Design the lid of an earthed 320 x 300 x 200 mm box that keeps 3 kW of 13.56 MHz inside and must let out fan air carrying about 200 W; 400 a year. From the lower left front corner (x right, y back, z up), M3 nuts wait below it at x 7.5, y 32, 110, 160, 210, 260, and at y 80, x 35 to 285 by 50; M3 posts at x 123 and 213.5, y 33; two 70 mm wide carriers, centred on x 77.5 and 267.5, with M4 threads 25 mm either side at y 100 and 250 and screw tips standing 0.9 mm proud 22.5 mm either side at y 133; a 19 mm coaxial jack rises at x 160, y 65. Outer walls overlap it with M3 screws at z 192.5: front x 40 to 280 by 80, rear x 35 to 285 by 50, right y 33.5, 113.5, 163.5, 213.5, 263.5, where a partition fills y 72.5 to 87.5. The left wall's own flanges fill x 0 to 15 just behind the front wall and just before the rear one; flanges of the front and rear walls stand inside the right wall, up to z 184.5. The closed lid must hold down a 4 mm interlock plunger at x 289, y 66.4.

The lid has to conduct at its seams, breathe, and clear what stands under it. It is 1.9 mm aluminium 5052-H32, left bare, laser cut and bent; 400 a year does not pay for a press tool.

- Three edges turn down 15 mm and hold clinched nuts for the walls' screws. The left edge stays flat, because it is screwed down from above.
- The right flange stops between y 72 and 88.5 to let the partition through.
- Air leaves through 320 holes of 4 mm, 4,020 mm² in all, tiny against the 22 m wavelength. Their edges run from x 113.5 to 231.5, which just fits between the carriers, so none is blocked.
- The jack gets a 27 mm hole, 4 mm clear of its thread all round for the plug.
- Four 5 mm holes clear the screw tips, so the lid lies flat on the carriers.

The model, in CadQuery:

```python
"""Top cover. x and y are the case's; z 0 is the sheet's underside, 198.1 mm above the case's lower corner."""

import cadquery as cq

L, W = 320, 300
T = 1.9  # all aluminium sheet, and its inside bend radius
FLANGE = 15
EDGE = 7.5  # screw lines from the case's edges
RELIEF = 2
LONG_FLANGE = (15.5, 312)
FLANGE_GAP = (72, 88.5)  # lets the partition through
PARTITION = 87.5  # its RF side
ROW_X, FRONT_X = range(35, 286, 50), range(40, 281, 80)
LEFT_Y, END_Y = (32, 110, 160, 210, 260), (33.5, 113.5, 163.5, 213.5, 263.5)
VENT, VENT_PITCH, VENT_ROW = 4, 12, 6
TOP_VENTS = (115.5, 100, 10, 32)
CLEAR = {3: 3.4, 4: 4.5}
CLINCH = 4.2  # self-clinching nuts: shank
INPUT_X, INPUT_Y, INPUT_HOLE = 160, 65, 27
SHIELD_X, SHIELD_Y = (123, 213.5), 33
UNIT_X = LOAD_X, TUNE_X = 267.5, 77.5
HANGER_X, HANGER_Y, FOOT_X, FOOT_Y, TIP_HOLE = (-25, 25), (100, 250), (-22.5, 22.5), 133, 5


def on_units(offsets):
    return [x + dx for x in UNIT_X for dx in offsets]


def fold(body, start, end, height, t=T):
    """A flange with its reliefs, folded down. The sheet lies left of start to end."""
    along, down, foot = cq.Vector(*end) - cq.Vector(*start), cq.Vector(0, 0, -1), 2 * t + 1
    inward = cq.Vector(0, 0, 1).cross(along).normalized()
    origin = cq.Vector(*start) + along * 0.5 + cq.Vector(0, 0, t)
    plane = cq.Plane(origin=origin, xDir=inward, normal=inward.cross(down))
    relief = (
        cq.Workplane(plane)
        .center(foot / 2, t / 2)
        .rect(foot, t)
        .extrude(along.Length / 2 + RELIEF, both=True)
    )
    flange = (
        cq.Workplane(plane)
        .moveTo(foot, 0)
        .lineTo(2 * t, 0)
        .threePointArc((2 * t - 2 * t * 0.5**0.5, 2 * t - 2 * t * 0.5**0.5), (0, 2 * t))
        .lineTo(0, height)
        .lineTo(t, height)
        .lineTo(t, 2 * t)
        .threePointArc((2 * t - t * 0.5**0.5, 2 * t - t * 0.5**0.5), (2 * t, t))
        .lineTo(foot, t)
        .close()
        .extrude(along.Length / 2, both=True)
    )
    return body.cut(relief).union(flange)


def holes(plane, points, d):
    return plane.pushPoints(points).circle(d / 2).extrude(2 * T, both=True)


def staggered(x, y, columns, rows, shifted=0, pitch=VENT_PITCH):
    return [(x + pitch * (i + (j % 2 == shifted) / 2), y + j * VENT_ROW) for j in range(rows) for i in range(columns)]


part = cq.Workplane("XY").box(L - T, W - 2 * T, T, centered=False).translate((0, T, 0))
part = fold(part, (L - T, T), (L - T, FLANGE_GAP[0]), FLANGE)
part = fold(part, (L - T, FLANGE_GAP[1]), (L - T, W - T), FLANGE)
part = fold(part, (LONG_FLANGE[0], T), (LONG_FLANGE[1], T), FLANGE)
part = fold(part, (LONG_FLANGE[1], W - T), (LONG_FLANGE[0], W - T), FLANGE)

# screws into the left wall and the partition
top = cq.Workplane("XY")
screws = [(EDGE, y) for y in LEFT_Y] + [(x, PARTITION - EDGE) for x in ROW_X]
part = part.cut(holes(top, screws, CLEAR[3]))

# nuts in the flanges, for the front, rear and right walls
nut_z = T - EDGE
part = part.cut(holes(cq.Workplane("XZ", origin=(0, T, 0)), [(x, nut_z) for x in FRONT_X], CLINCH))
part = part.cut(holes(cq.Workplane("XZ", origin=(0, W - T, 0)), [(x, nut_z) for x in ROW_X], CLINCH))
part = part.cut(holes(cq.Workplane("YZ", origin=(L - T, 0, 0)), [(y, nut_z) for y in END_Y], CLINCH))

part = part.cut(holes(top, [(x, y) for x in on_units(HANGER_X) for y in HANGER_Y], CLEAR[4]))
part = part.cut(holes(top, [(x, SHIELD_Y) for x in SHIELD_X], CLEAR[3]))
part = part.cut(holes(top, [(x, FOOT_Y) for x in on_units(FOOT_X)], TIP_HOLE))
part = part.cut(holes(top, [(INPUT_X, INPUT_Y)], INPUT_HOLE))
part = part.cut(holes(top, staggered(*TOP_VENTS), VENT))

result = part
```
